The last stage of a planetary gearbox drives the output shaft through this carrier. Depths run back from the end of the output flange's spigot, which is fixed and must not be touched.

- Shaft: 28 teeth, module 0.7, 20°, tips ground to 19.64 mm, from 0.57 to 8.57 mm deep.
- Planets: three, 20.3 mm over the tips, at radius 15.75 mm, from 8.7 to 29.2 mm deep, put in from the side or the rear.
- Pins: 7.997 mm, pressed in here and also in a separate 4 mm cheek whose front face lies 29.37 mm deep. Three M5 screws on a 34 mm circle, midway between the planets, reach 8.3 mm forward from that face.
- A sun of 14 mm runs in the middle; the ring gear's tips are at 49 mm.
- Peak torque 88 Nm, both ways: 1,860 N on each pin.
- 3,000 a year.

The pins must be held parallel at both ends, so plate and pillars are one piece: a cup turned from 42CrMo4, 47 mm outside, with an 8 mm plate and a 22 mm bore round the sun.

Three windows, 21.5 wide, are milled through its wall and clear the planets by 0.6 a side. The three pillars that remain are 20.8 long, which leaves the planets 0.3 of end play. They are tapped M5, 10 deep, with about 3 mm of steel between thread and window.

The plate is broached for the shaft's 28 teeth. At peak their flanks see 88 / 0.0098 = 8,980 N over 28 x 8 x 0.42 mm, or 95 MPa. Only 2.0 mm remain between spline and pin holes, the tightest spot of the piece.

The pin holes, 7.97 mm, are reamed last with the cheek screwed on. Reamed apart, two patterns could differ by more than the press fits forgive. So each cheek fits only its own carrier, and only one way round, though its three screws would let it go on in three. Before the cheek comes off, both rims are laser-marked with the pair's number beside the same pin, 2 mm high to suit the cheek's 4 mm rim. At assembly the cheek goes back number to number.

The part in CadQuery (millimetres):

```python
"""Output carrier. Three pillars reach between the planets to the cheek, so that the pins are held at both ends.

Z runs forward from the plate's rear face, which lies 8.57 mm deep.
"""

from math import acos, cos, degrees, pi, radians, sin, tan
import cadquery as cq

EDGE = 0.5
PITCH = {2: 0.4, 2.5: 0.45, 3: 0.5, 4: 0.7, 5: 0.8, 16: 1.5}
MODULE = 0.7  # a stock hob
PRESSURE_ANGLE = 20
BACKLASH = 0.05
SUN_TEETH, PLANET_TEETH, SPLINE_TEETH = (24, 18, 18), (24, 27, 27), 28
PLANET_W = (10, 10, 20.5)
CARRIER_T = (4, 5, 8)
PIN_D = (6, 8, 8)
PIN_GRIP = 0.03
PLANET_ANGLES = (0, 120, 240)
CARRIER_D = 47
CARRIER_ROOM = 22
WINDOW_W = 21.5
CHEEK_BOLTS = 34
CHEEK_THREAD = 10
SPLINE_DEPTH = {SUN_TEETH[1]: (0.25, 0.5), SPLINE_TEETH: (0, 0.6)}
END_PLAY = 0.15
ORBIT = [MODULE * (sun + planet) / 2 for sun, planet in zip(SUN_TEETH, PLANET_TEETH)]
PILLAR_L = PLANET_W[2] + 2 * END_PLAY


def polar(r, angle):
    return r * cos(radians(angle)), r * sin(radians(angle))


def turned(points):
    """A round piece from its half section of (r, z) points, revolved about Z."""
    return cq.Workplane("XZ").polyline(points).close().revolve(360, (0, 0), (0, 1))


def drilled_depth(d, thread):
    return thread + 2 * PITCH[d]


def tapped_hole(d, thread, sink=None, angle=90):
    """A blind tapped hole down from z = 0, with its countersink and the drill's point."""
    core, deep, sink = (d - PITCH[d]) / 2, drilled_depth(d, thread), sink or d + 0.4
    return turned([(0, -deep - core * tan(radians(20))), (core, -deep), (core, -thread), (d / 2, -thread),
                   (d / 2, (d - sink) / 2 / tan(radians(angle / 2))), (sink / 2, 0), (0, 0)])


def gear(teeth, addendum=1.0, dedendum=1.25, backlash=BACKLASH):
    """The outline of an involute spur gear with a tooth on +X."""
    pitch = MODULE * teeth / 2
    base, root, tip = pitch * cos(radians(PRESSURE_ANGLE)), pitch - dedendum * MODULE, pitch + addendum * MODULE
    foot = base if base > root + 0.05 else root

    def involute(r):
        angle = acos(min(1, base / r))
        return tan(angle) - angle

    def flank(r, middle, side):
        return polar(r, middle + side * degrees((pi * MODULE / 2 - backlash) / (2 * pitch) + involute(pitch) - involute(r)))

    outline = cq.Workplane("XY").moveTo(*flank(root, 0, -1))
    for k in range(teeth):
        middle = 360 * k / teeth
        if foot > root:
            outline = outline.lineTo(*flank(foot, middle, -1))
        outline = (
            outline.threePointArc(flank((foot + tip) / 2, middle, -1), flank(tip, middle, -1))
            .threePointArc(polar(tip, middle), flank(tip, middle, 1))
            .threePointArc(flank((foot + tip) / 2, middle, 1), flank(foot, middle, 1))
        )
        if foot > root:
            outline = outline.lineTo(*flank(root, middle, 1))
        outline = outline.threePointArc(polar(root, middle + 180 / teeth), flank(root, middle + 360 / teeth, -1))
    return outline.close()


def spline_hole(teeth):
    """Grips the shortened teeth of a sun or shaft by their flanks."""
    return gear(teeth, *SPLINE_DEPTH[teeth], backlash=BACKLASH + 0.01)


CARRIER_SPLINE = (*SUN_TEETH[1:], SPLINE_TEETH)
PIN_PLACES = [[polar(orbit, angle) for angle in PLANET_ANGLES] for orbit in ORBIT]
PILLARS = [polar(CHEEK_BOLTS / 2, angle + 180 / len(PLANET_ANGLES)) for angle in PLANET_ANGLES]


def carrier(stage, start=0.0):
    """The plate stands on z = 0, with the planets below it."""
    return (
        cq.Workplane("XY", origin=(0, 0, start))
        .circle(CARRIER_D / 2)
        .extrude(CARRIER_T[stage] - start)
        .faces("|Z").edges().chamfer(EDGE)
        .cut(spline_hole(CARRIER_SPLINE[stage]).extrude(CARRIER_T[stage]))
        .faces(">Z").workplane(origin=(0, 0, 0))
        .pushPoints(PIN_PLACES[stage])
        .hole(PIN_D[stage] - PIN_GRIP)
    )


# The pin holes are reamed with the cheek screwed on; before it comes off, both rims get the pair's number beside one pin.
room = turned([(0, -PILLAR_L), (CARRIER_ROOM / 2 + 0.2, -PILLAR_L), (CARRIER_ROOM / 2, -PILLAR_L + 0.2),
               (CARRIER_ROOM / 2, 0), (0, 0)])
windows = (
    cq.Workplane("XY")
    .polarArray(CARRIER_D / 2, 0, 360, len(PLANET_ANGLES))
    .slot2D(CARRIER_D - 2 * ORBIT[2] + WINDOW_W, WINDOW_W)
    .extrude(-PILLAR_L)
)
cage = carrier(2, -PILLAR_L).cut(room).cut(windows)

cheek_hole = tapped_hole(5, CHEEK_THREAD).rotate((0, 0, 0), (1, 0, 0), 180)
for x, y in PILLARS:
    cage = cage.cut(cheek_hole.translate((x, y, -PILLAR_L)))

result = cage
```
